At two diagonally opposite corners of a quadcopter, this piece covers the end of a curved boom tube and ties it to the motor's cage. The tube is aluminium, 22 mm in diameter, on a 627 mm radius that also passes through the motor axis. It stops 38 mm of arc short of that axis, and the motor controller's four leads come out of its open end. The cage has two flat plates 30 mm apart, and the tube's centre lies 13.5 mm above the lower one. Two threaded spacers, 6 mm in diameter, join the plates on a line 52 mm from the motor axis, 33 mm apart, one on each side of the tube. Toward the wing, 13° from the arc's middle, the piece continues an oval shell 55.5 x 26 mm with a 1.2 mm wall. The motor lifts 49 N and reacts up to 1.55 N m. Yearly need: 200.

One PA12 print does two jobs: a thin cover along the tube and a solid block at the motor.

The block is 32 x 44 mm and 29.6 mm high, 0.2 mm clear of each plate. Its 22.4 mm bore follows the tube's arc and leaves 0.2 mm all round for epoxy. Thrust 52 mm away gives 49 x 0.052 = 2.5 N m, spread over about 30 mm of bonded tube. A 3 mm port from below feeds a groove round the bore, and a 4 mm pin from above, sunk flush with the block, passes the tube's wall, so the joint does not rely on glue alone. The spacers are bonded into 6.4 mm holes, with 1.7 mm of material between them and the groove. They are there to take the screws' clamping force, which would make PA12 creep, so they stand out 0.2 mm at each face. A print can come out 0.3 mm over: a block as tall as the spacers would then keep the plates off them, but this one reaches 29.9 mm at most. Its two faces stay unpainted, since paint would use up the 0.1 mm that is left. The bonded spacers carry the motor's load.

The cover has a 1.2 mm wall and narrows to 36 mm at the block. Two tongues, about 16 mm long, pass beside the tube into the next shell and line up the surfaces.

The model, in CadQuery:

```python
"""Boom end A, drawn at the front right corner; half a turn about Z puts it at the rear left.

The origin lies 390 mm inboard of the motor axis, 390 mm behind it and 93.5 mm below the lower plate's upper face. X points outward, Y to the rear and Z up.
"""

import math
import cadquery as cq


def polar(radius, angle):
    return radius * math.cos(math.radians(angle)), radius * math.sin(math.radians(angle))


def swung(x, y, angle, x0=0.0):
    """The point x, y turned about the origin, then shifted by x0."""
    c, s = polar(1, angle)
    return x0 + x * c - y * s, x * s + y * c


FAIRING = 1.2
BOND = 0.2
GLUE = 0.08
GLUE_PORT = 3
GLUE_GROOVE = (4, 0.6)
MOTOR_XY = 390
BOOM_X, BOOM_Z = 526, 107
BOOM_W, BOOM_H, BOOM_N = (56, 36), 26, (1.8, 1.8)
BOOM_JOINT, BOOM_END, BOOM_LAP = 13, 32.5, 1.5  # degrees along the arc
SPAR_D = 22
SPAR_R = 627
SPAR_ARC = 35
TIP_PIN = (4, 8)
CAGE_Z = 92
CAGE_H = 30
FLOOR_T = 1.5
BLOCK_ANGLE, BLOCK_R, BLOCK = 54, 52, (32, 44)  # the boom's end between the plates
BLOCK_GAP = 0.2  # to each plate, so that the spacers take the screws' force
BLOCK_ARC = math.degrees(math.asin(MOTOR_XY / SPAR_R) - BLOCK_R / SPAR_R)
POST_D = 6
SLEEVE_GAP = 33
SLEEVES = [swung(BLOCK_R, side * SLEEVE_GAP / 2, BLOCK_ANGLE) for side in (1, -1)]
UP = (0, 0, 1)


def section(x, y0, y1, z0, z1, n, mid):
    """The outline across X at x: y0 to y1 wide at height mid, z0 to z1 high. n above and below: 2 is an ellipse, 3 is full."""
    y, half, edges = (y0 + y1) / 2, (y1 - y0) / 2, []
    for high, power in zip((z1 - mid, z0 - mid), n):
        turns = [k * math.pi / 400 for k in range(401)]
        fine = [cq.Vector(0, math.copysign(abs(math.cos(t)) ** (2 / power), math.cos(t)), round(math.sin(t), 9) ** (2 / power)) for t in turns]
        run = [0]
        for a, b in zip(fine, fine[1:]):
            run.append(run[-1] + (b - a).Length)
        unit = [fine[0]]
        for k in range(1, 10):
            s = run[-1] * k / 10
            i = sum(r <= s for r in run) - 1
            unit.append(fine[i] + (fine[i + 1] - fine[i]) * ((s - run[i]) / (run[i + 1] - run[i])))
        unit.append(fine[-1])
        ways = [cq.Vector(0, 0, way * high * run[-1] / 10) for way in (1, -1)]
        points = [cq.Vector(x, y + half * p.y, mid + high * p.z) for p in unit]
        edges.append(cq.Edge.makeSpline(points, tangents=ways, parameters=list(range(11)), scale=False))
    return cq.Wire.assembleEdges(edges)


SPAR_CENTRE = cq.Vector(BOOM_X - SPAR_R, 0, BOOM_Z)


def spar_plane(angle):
    """Square to the boom's spar, so many degrees toward the front motor; X points outward."""
    out = cq.Vector(*polar(1, -angle), 0)
    return cq.Plane(SPAR_CENTRE + out * SPAR_R, xDir=out, normal=out.cross(cq.Vector(UP)))


def boom_plane(angle):
    """The same place; X runs along the boom, and Y points outward."""
    across = spar_plane(angle)
    return cq.Plane(across.origin, xDir=across.zDir, normal=UP)


def boom(a0, a1, count, wall=0.0, lead=0.0):
    """The boom between two angles; with wall, the room inside it. lead: so much smaller at a0."""
    wires = []
    for k in range(count):
        angle, inset = a0 + (a1 - a0) * k / (count - 1), wall + lead * (1 - k / (count - 1))
        half, high = (BOOM_W[0] + (BOOM_W[1] - BOOM_W[0]) * (angle / BOOM_END) ** 4) / 2 - 1.3 * inset, BOOM_H / 2 - inset
        wires.append(section(0, -half, half, -high, high, BOOM_N, 0).moved(cq.Location(boom_plane(angle))))
    return cq.Workplane(obj=cq.Solid.makeLoft(wires))


def along_spar(outline, a0, a1):
    """A solid of that outline, on the spar's arc between two angles."""
    return outline(cq.Workplane(spar_plane(a0))).revolve(a1 - a0, (-SPAR_R, 0), (-SPAR_R, -1))


def bore(d, a0, a1):
    return along_spar(lambda wp: wp.circle(d / 2), a0, a1)


def boom_end():
    """A fairing that slides over the tube's end, and the block that is bonded and pinned to it."""
    start, groove = BOOM_JOINT - BOOM_LAP, math.degrees(GLUE_GROOVE[0] / SPAR_R)
    cage = cq.Workplane("XY", origin=(MOTOR_XY, -MOTOR_XY, CAGE_Z + FLOOR_T))

    # two tongues, beside the tube
    spigot = boom(start, BOOM_JOINT + 0.1, 2, FAIRING + BOND, 0.2).cut(
        along_spar(lambda wp: wp.rect(SPAR_D - 6, 2 * BOOM_H), start - 0.1, BOOM_JOINT + 0.2)
    )

    block_plane = cq.Plane(
        origin=(MOTOR_XY, -MOTOR_XY, CAGE_Z + FLOOR_T + BLOCK_GAP),
        xDir=(*polar(1, BLOCK_ANGLE), 0),
        normal=UP,
    )
    block = (
        cq.Workplane(block_plane)
        .center(BLOCK_R, 0)
        .box(*BLOCK, CAGE_H - 2 * BLOCK_GAP, centered=(True, True, False))
        .edges("|Z")
        .fillet(9)
    )

    end = (
        boom(BOOM_JOINT, BOOM_END, 8)
        .union(spigot)
        .union(block)
        .cut(boom(BOOM_JOINT + 0.3, BOOM_END - 0.4, 8, FAIRING))
        .cut(boom(start - 0.1, BOOM_JOINT + 0.5, 2, 2 * FAIRING + BOND))
        .cut(bore(SPAR_D + 2 * BOND, start, SPAR_ARC + 0.5))
    )
    for a0, a1 in ((start, BOOM_JOINT + 0.5), (BOOM_END - 0.5, BOOM_END - 0.3), (BLOCK_ARC - groove, BLOCK_ARC + groove)):  # way through the spigot, lead-in, glue groove
        end = end.cut(bore(SPAR_D + 2 * GLUE_GROOVE[1], a0, a1))

    pin = cq.Workplane(boom_plane(BLOCK_ARC)).workplane(offset=CAGE_Z + FLOOR_T + CAGE_H - BLOCK_GAP - BOOM_Z - TIP_PIN[1])
    return (
        end.cut(pin.circle(TIP_PIN[0] / 2 + GLUE).extrude(TIP_PIN[1], combine=False))
        .cut(pin.circle(GLUE_PORT / 2).extrude(-CAGE_H, combine=False))
        .cut(cage.pushPoints(SLEEVES).circle(POST_D / 2 + BOND).extrude(CAGE_H))
    )


result = boom_end()
```
